- A chain tensioner on a potato planter swings on this part, which stands out from the flat outer face of a 2 mm steel wall. That face is the datum.
- The tensioner's sleeve has a 10 mm bore and is 25 mm long. It must swing freely, with about 1 mm of end play.
- A spring pulls on the tensioner with about 16 N, 12.5 mm out from the wall. The chain pushes back with about 7 N, 40 mm out.
- The sleeve must come off with ordinary spanners.
- Dust, rain and little oil.
- One per planter, 1,000 a year.

The forces are tiny. Together they bend the pin with at most 0.5 N m, or 5 MPa, so the wall and the sleeve set its shape.

A bare 10 mm pin is hard to weld square to 2 mm sheet. The pin therefore has a foot 22 mm in diameter and 3 mm thick, which stands flat on the wall and gives a long weld round its rim. The foot also holds the sleeve clear of the wall.

The running length is 9.8 mm in diameter, 0.2 mm under the sleeve's bore, and 26 mm long. That gives the 25 mm sleeve its 1 mm of end play. The free end is drilled 16 mm deep and tapped M6 for 13 mm, so a screw and washer keep the sleeve on. The thread leaves 1.9 mm of wall.

It is turned in one piece from S235 bar, which welds to the wall without trouble. It is painted with the frame, but the running surface and thread are masked.

CAD program (CadQuery, mm):

```python
"""Pivot pin."""

import cadquery as cq

SPINDLE_D = 10
SPINDLE_L = 29
RUN_PLAY = 0.2
PIVOT_FOOT = (22, 3)
PIVOT_PIN = PIVOT_FOOT, (SPINDLE_D - RUN_PLAY, SPINDLE_L - PIVOT_FOOT[1])
CHAMFER = 0.5
END_HOLE = (6, 13), (5, 16)  # M6 thread and its drilled hole in the free end: (diameter, depth)

(foot_d, foot_l), (pin_d, pin_l) = PIVOT_PIN

piece = (
    cq.Workplane("XY")
    .circle(foot_d / 2)
    .extrude(foot_l)
    .faces(">Z")
    .workplane()
    .circle(pin_d / 2)
    .extrude(pin_l)
    .edges("<Z or >Z")
    .chamfer(CHAMFER)
)

for d, depth in END_HOLE:
    piece = piece.faces(">Z").workplane().hole(d, depth)

result = piece
```
